A small diaphragm pump rests on two soft grommets, level with its motor's face. This piece joins motor, pump and grommets. Datum: motor's mounting face z = 0, shaft axis; x points down to the grommets' supports.

- Motor: 24.4 across, pilot 6.4 x 1.4, two M2.5 threads at y = ±8.5.
- Pump body above: seats at z = 12, outside 28, with three bores 4.2 across and 1.2 deep on a radius of 11, at 60, 180 and 300°.
- Three 2.2 mm tapping screws come down those bores; tips at z = 5.
- Grommets: neck 6.4 across and 1.9 long, x = 13.1 to 15, centred at y = ±18, z = 0.
- A crank turns inside at 5,000 rpm. It sweeps 9.2 across from z = 1.8 up.
- Motor torque to react: up to 15 mN m.
- 1,500 a year.

The motor's shaft and the pump's centre must line up, so one rigid moulding carries both seats. PBT-GF30 holds its shape next to a warm motor.

It is a cup 28 across and 12 high with 1.6 walls. A hole of 6.55 centres the motor on its pilot, and two holes of 2.7 pass its screws. A recess 0.4 deep in the floor gives the crank 0.6 of room over the plastic; over the motor's pilot, which stands 1.4 high, it has 0.4.

Three columns stand inside the wall. Each ends in a dowel 4 across and 1 high, which fits the pump body's bore with 0.2 play. The screws bite 8 mm into them, and the columns are cored from below so that they don't sink.

The grommet bracket is a plate 1.9 thick with round ears. It passes 0.9 under the motor. Its two holes lie across the mould's draw, so one slide carries both pins.

CAD program (CadQuery, mm):

```python
"""Crank housing."""

from math import radians, tan
import cadquery as cq

DRAFT = 0.6
SLOPE = tan(radians(DRAFT))
PILOT = 1.8
PUMP_R = 14
PUMP_WALL = 1.6
MOTOR_PILOT_D = 6.4
MOTOR_SCREW_Y = 8.5
HOUSING_TOP = 12
CRANK_W = 4.6
CRANK_THROW = 2.3
CUPS = 3
TIE_CIRCLE = 11
TIE_FIRST = 60
TIE_CORE_TOP = 5
COLUMN_D = 5.8
DOWEL_BOSS_D = 4
EAR_Y, EAR_R, BRACKET_IN, BRACKET_OUT = 18, 5, 13.1, 15
GROMMET_NECK = 6.4


def rod(d, z0, z1):
    """A plain cylinder between two heights."""
    return cq.Solid.makeCylinder(d / 2, z1 - z0, cq.Vector(0, 0, z0))


def post(d, z0, z1):
    """A drafted boss or cored hole: d across at z0, narrowing toward z1."""
    height = abs(z1 - z0)
    return cq.Solid.makeCone(
        d / 2,
        d / 2 - height * SLOPE,
        height,
        cq.Vector(0, 0, z0),
        cq.Vector(0, 0, 1 if z1 > z0 else -1),
    )


ties = cq.Workplane("XY").polarArray(TIE_CIRCLE, TIE_FIRST, 360, CUPS)

# bracket
plate = (
    cq.Workplane("XY")
    .center((BRACKET_IN + BRACKET_OUT) / 2, 0)
    .rect(BRACKET_OUT - BRACKET_IN, 2 * (EAR_Y + EAR_R) + 2)
    .extrude(EAR_R + 1, both=True, taper=DRAFT)
)
ears = (
    cq.Workplane("YZ")
    .slot2D(2 * (EAR_Y + EAR_R), 2 * EAR_R)
    .extrude(BRACKET_OUT + 1)
)
pad = (
    cq.Workplane("XY")
    .center(BRACKET_IN - 1, 0)
    .rect(3, 16)
    .extrude(EAR_R, taper=DRAFT)
)
grommets = (
    cq.Workplane("YZ", origin=(BRACKET_IN, 0, 0))
    .pushPoints([(-EAR_Y, 0), (EAR_Y, 0)])
    .circle(GROMMET_NECK / 2)
    .extrude(BRACKET_OUT - BRACKET_IN)
)
motor_screws = (
    cq.Workplane("XY")
    .pushPoints([(0, -MOTOR_SCREW_Y), (0, MOTOR_SCREW_Y)])
    .circle(2.7 / 2)
    .extrude(PUMP_WALL)
)

housing = (
    cq.Workplane(obj=post(2 * PUMP_R, 0, HOUSING_TOP))
    .union(plate.intersect(ears))
    .union(pad)
    .cut(grommets)
    .cut(post(2 * (PUMP_R - PUMP_WALL), HOUSING_TOP, PUMP_WALL))
    .union(ties.eachpoint(post(COLUMN_D - 0.2, PUMP_WALL, HOUSING_TOP)))
    .union(ties.eachpoint(rod(DOWEL_BOSS_D, HOUSING_TOP, HOUSING_TOP + 1)))
    .cut(ties.eachpoint(post(PILOT + 0.1, HOUSING_TOP + 1, TIE_CORE_TOP)))
    .cut(ties.eachpoint(post(3, 0, TIE_CORE_TOP)))
    .cut(rod(MOTOR_PILOT_D + 0.15, 0, PUMP_WALL))
    .cut(rod(2 * CRANK_THROW + CRANK_W + 1.2, PUMP_WALL - 0.4, PUMP_WALL))  # room under the crank
    .cut(motor_screws)
)

result = housing
```
